Swivel pin of a mower's front caster, which also drops when the mower is lifted. Heights are measured from the upper face of the caster's fork.

- Fork plate: mild steel, 2.5 mm thick, with a 10 mm hole. The stem is fixed in it for good.
- Brass sleeve in the mower: bore 10 mm, from 0 to 33 mm. The stem turns and slides in it.
- Travel: 20 mm down, ended by a 12 mm washer that lands on the sleeve.
- Above that washer (1.6 mm) sit a ring magnet, 6.2 mm inside and 4 mm high, and a 7 mm M6 lock nut.
- The caster's wheel, 70 mm in diameter, turns about a centre 41 mm below and 20 mm behind the stem's axis.
- Load: 150 N sideways at the ground, 76 mm down.
- Wet, gritty; 20,000 a year.

This is a headed pin with a thread, and at 20,000 a year cold heading makes it faster and with less waste than turning. C10C forms well and welds cleanly into the fork.

The shank is 9.86 mm, which leaves 0.14 mm in the sleeve for plating, dirt and easy dropping. It ends in a shoulder at 53 mm, the sleeve's 33 plus the 20 of travel. The washer is clamped there, so the nut can be tight while the stem still slides.

Above the shoulder an M6 thread, 15 mm long in all, takes the stack of 12.6 mm.

The 16 mm head lies under the fork plate and is only 2.5 mm thick, so it passes the wheel by about 3 mm. Lifting forces pull it against the plate and not only on the weld.

The sideways load bends the shank where it enters the sleeve: 150 x 76/94 = 121 MPa, which this steel bears.

CAD program (CadQuery, mm):

```python
"""Stem."""

import cadquery as cq

CASTER_DROP = 20
FORK_Z = 76
FORK_T = 2.5
STEM_D, STEM_HEAD, STEM_THREAD = 10, (16, 2.5), (6, 15)
SLEEVE_TOP = 109


def turned(profile, arc=360):
    """A profile of (radius, z) revolved about z."""
    return cq.Workplane("XZ").polyline(profile).close().revolve(arc, (0, 0, 0), (0, 1, 0))


def stem_profile(thread):
    """From the head; the rolled thread stops one pitch short of the shoulder."""
    (head, thick), (d, length), shoulder = STEM_HEAD, STEM_THREAD, SLEEVE_TOP + CASTER_DROP - FORK_Z
    r, neck, top = STEM_D / 2 - 0.07, (d - 0.65) / 2, shoulder + length
    step = [(neck, shoulder + 1), (thread / 2, shoulder + 1.3)] * (thread == d)
    return [(0, -FORK_T - thick), (head / 2 - 0.5, -FORK_T - thick), (head / 2, 0.5 - FORK_T - thick), (head / 2, -FORK_T), (r, -FORK_T), (r, shoulder - 0.4), (r - 0.4, shoulder),
            (neck, shoulder), *step, (thread / 2, top - 0.6), (d / 2 - 0.6, top), (0, top)]


stem = turned(stem_profile(STEM_THREAD[0]))

result = stem
```
